- Job: carries two swivel castors under one end of a 100 kg indoor robot's welded steel chassis.
- Datum: the middle of the pad, x across the robot, y along it.
- Above: a square steel tube, 30 x 30 x 2 mm, runs along x, centred on y = 0 and reaching x = ±176.
- Below: two castors centred at x = ±85. Each has a 70 x 70 mm top plate, 3 mm thick, with four M6 screws on a 54 mm square.
- Load: up to 500 N up through each castor when the robot is about to tip. The wheel trails its swivel by 24 mm, in any direction.
- The castors must come off from below for replacement.
- 20 a year.

The castor screws lie at y = ±27, 12 mm outside the tube's edges, so the tube alone cannot take them. A flat plate welded under it can. It is laser cut from mild steel S235, which welds to the tube, and tapped for M6.

The plate is 250 x 70 mm. That covers both castor plates, which end at x = ±120, with 5 mm to spare at each end.

Thickness follows from the thread. At 8 mm, an M6 x 10 screw through the 3 mm castor plate engages 7 mm and stays below the pad's upper face. Strength is no issue. With the wheel trailing along y, one pair of screws pushes up with 250 + 500 x 24 / 54 = 472 N, at 12 mm from the tube: 5,700 N mm on a 70 x 8 mm section, or 8 MPa.

The eight holes lie at x = ±58 and ±112, y = ±27. The corners are rounded to 6 mm.

The model, in CadQuery:

```python
"""Castor pad."""

import cadquery as cq

CASTOR_X = 85
CASTOR_BOLTS = 54
PAD = (250, 70, 8)

result = (
    cq.Workplane("XY")
    .box(*PAD, centered=(True, True, False))
    .edges("|Z")
    .fillet(6)
)
for side in (1, -1):
    result = (
        result.faces(">Z")
        .workplane(origin=(side * CASTOR_X, 0, PAD[2]))
        .rarray(CASTOR_BOLTS, CASTOR_BOLTS, 2, 2)
        .hole(6)
    )
```
